Two main joints of a dredger, the boom's tip and the stern drive's tilt axis, share one pivot pin. That is 20 a year. Both joints are splashed with gritty water.

The fork has two steel bosses, each 35 wide and bored 40, with 150 between them. In that gap turns a hub 149 wide. It has a bronze bush at each end, 40 bore and 40 long.

The worst load is 50 kN across the joint, while it swings slowly through up to 85°. The pin must stay still in the fork so that only the bushes wear. A stop block, 8 mm thick, is welded to one boss with its face 22.9 from the axis. Grease must reach both bushes from one end, and the joint must come apart on site.

Bending sets the diameter. Half the load, 25 kN, acts about 38 mm from the middle of its boss: 950 Nm. On a 39.9 mm shank with 6,240 mm³ that is 152 MPa. The grease hole may triple it locally, which hardened steel bears.

Grit and water ask for a hard surface that doesn't rust, so the pin is turned from 420 stainless, hardened and ground. 

The shank is 221 long: the 220 of the fork plus 1 mm of end play. An 8 mm head holds one end. A flat on it, 22.5 from the axis, lies against the stop with 0.4 mm of play. At the other end an M10 thread takes the screw of an end cap, so the pin can be drawn out on site.

An 8.5 mm bore leads grease in from the head to a 4 mm cross hole 77 mm along, at the space between the bushes, which feeds both.

The model, in FreeCAD:

```python
"""Fork pin."""

import FreeCAD as App
import Part
from FreeCAD import Vector
from math import cos, radians, tan

PLATE = 10
PITCH = {3: 0.5, 4: 0.7, 5: 0.8, 6: 1, 8: 1.25, 10: 1.5, 12: 1.75, 16: 1.5, 22: 1.5, 27: 2, 36: 2, 50: 1.5, 95: 2}
RUNNING = 0.1
LARGE_PIN = 40
PIN_HEAD = 8
END_PLAY = 1
BOSS = (70, 35)
PIN_FLAT = 2.5
GREASE_WAY = 8.5
GREASE_HOLE = 4
GREASE_REACH = 77
RELIEF, RELIEF_ANGLE = (0.8, 0.3, 2.5), 15  # DIN 509 E under a pin's head: radius, depth, width
BOOM_GAP = 150


def tapped_hole(size, depth):
    """A blind thread into the face at z = 0, with its tap drill two pitches deeper."""
    core, floor = (size - PITCH[size]) / 2, depth + 2 * PITCH[size]
    section = [(0, 0), (size / 2, 0), (size / 2, -depth), (core, -depth), (core, -floor), (0, -floor - 0.6 * core), (0, 0)]
    face = Part.Face(Part.makePolygon([Vector(r, 0, z) for r, z in section]))
    return face.revolve(Vector(0, 0, 0), Vector(0, 0, 1), 360)


diameter = LARGE_PIN
grip = BOOM_GAP + 2 * BOSS[1] + END_PLAY

shank, head = (diameter - RUNNING) / 2, diameter / 2 + 7.5
outlet = min(grip / 2, GREASE_REACH)
floor = outlet + GREASE_HOLE / 2
radius, depth, width = RELIEF

neck = shank - depth
crown = radius * (1 - cos(radians(45)))
relief = Part.Arc(Vector(neck + radius, 0, 0), Vector(neck + crown, 0, crown), Vector(neck, 0, radius)).toShape()
outline = Part.makePolygon([Vector(r, 0, z) for r, z in [
    (neck, radius),
    (neck, width - depth / tan(radians(RELIEF_ANGLE))),
    (shank, width),
    (shank, grip - 1.5),
    (shank - 1.5, grip),
    (0, grip),
    (0, -PIN_HEAD),
    (head - 1.5, -PIN_HEAD),
    (head, -PIN_HEAD + 1.5),
    (head, 0),
    (neck + radius, 0),
]])
profile = Part.Face(Part.Wire([relief] + outline.Edges))
pin = profile.revolve(Vector(0, 0, 0), Vector(0, 0, 1), 360)

pin = pin.cut(tapped_hole(10, 20).translated(Vector(0, 0, grip)))
pin = pin.cut(Part.makeBox(head, 2 * head, PIN_HEAD, Vector(diameter / 2 + PIN_FLAT, -head, -PIN_HEAD)))

under_head = App.Placement(Vector(0, 0, -PIN_HEAD), App.Rotation(Vector(1, 0, 0), 180))
pin = pin.cut(tapped_hole(10, PLATE).transformed(under_head.toMatrix()))
pin = pin.cut(Part.makeCylinder(GREASE_WAY / 2, PIN_HEAD + floor, Vector(0, 0, -PIN_HEAD)))
pin = pin.cut(Part.makeCone(GREASE_WAY / 2, 0, 0.3 * GREASE_WAY, Vector(0, 0, floor)))
pin = pin.cut(Part.makeCylinder(GREASE_HOLE / 2, diameter, Vector(0, 0, outlet), Vector(0, 1, 0)))

result = pin
Part.show(result)
```
